- When a robot's turning axis is set to zero, a 6 mm feeler comes down from the column and searches for one lowest point as the column creeps past. This part offers that point.
- It stands on the fixed foot, parallel to the turning axis and 350 mm from it. Its seat is a 23 mm spot face with an M10 thread, 13 mm deep.
- The point's mouth must be 195 mm above the seat.
- A lug of the column sweeps past at radius 335 mm, from 192 mm above the seat upwards.
- The feeler presses with up to 10 N, also sideways.
- A fitter must be able to tighten it among close neighbours.
- It sits behind a sheet guard, in some oil mist.
- 400 a year.

A round post does the job, so I turn it from free-cutting steel 11SMnPb30 and blacken it. The diameter is 20.637 mm, a 13/16 inch bar size. It leaves almost 5 mm to the passing lug.

Stiffness matters, since any lean shifts the zero. A side push of 10 N at 195 mm bends the post 10 × 195³ / (3 × 210,000 × 8,900) = 0.013 mm, which is negligible at this radius.

The stud is M10, 11 mm long with an undercut, so the shoulder seats fully on the spot face and sets the height.

In the top a drill of 6 mm with a 118° point leaves a conical notch, whose deepest point is the zero. Being conical, it works whichever way the post ends up turned.

A 6 mm cross hole, 25 mm below the top, takes a bar for tightening. A spanner would need flats and more room.

The part in CadQuery (millimetres):

```python
"""Zero post."""

import cadquery as cq

FEELER = 6
POINT = 0.3 * FEELER  # the height of a drill's point

FOOT_HEIGHT = 90
ZERO_POST_D = 20.637
ZERO_POST_TOP = 284
ZERO_POST_HEIGHT = ZERO_POST_TOP - FOOT_HEIGHT + 1

ZERO_POST = (
    cq.Workplane("XZ")
    .polyline(
        [
            (0, -11),
            (4, -11),
            (5, -10),
            (5, -2.65),
            (7.7 / 2, -2.65),
            (7.7 / 2, 0),
            (ZERO_POST_D / 2 - 1, 0),
            (ZERO_POST_D / 2, 1),
            (ZERO_POST_D / 2, ZERO_POST_HEIGHT - 1),
            (ZERO_POST_D / 2 - 1, ZERO_POST_HEIGHT),
            (0, ZERO_POST_HEIGHT),
        ]
    )
    .close()
    .revolve(360, (0, 0, 0), (0, 1, 0))
)

# The conical notch whose deepest point the feeler finds.
ZERO_POST_NOTCH = (
    cq.Workplane("XZ", origin=(0, 0, ZERO_POST_HEIGHT))
    .polyline([(0, -1 - POINT), (FEELER / 2, -1), (FEELER / 2, 0), (0, 0)])
    .close()
    .revolve(360, (0, 0, 0), (0, 1, 0))
)

# for the bar that tightens it
ZERO_POST_EYE = (
    cq.Workplane("YZ", origin=(0, 0, ZERO_POST_HEIGHT - 25))
    .circle(6 / 2)
    .extrude(ZERO_POST_D, both=True)
)

result = ZERO_POST.cut(ZERO_POST_NOTCH).cut(ZERO_POST_EYE)
```
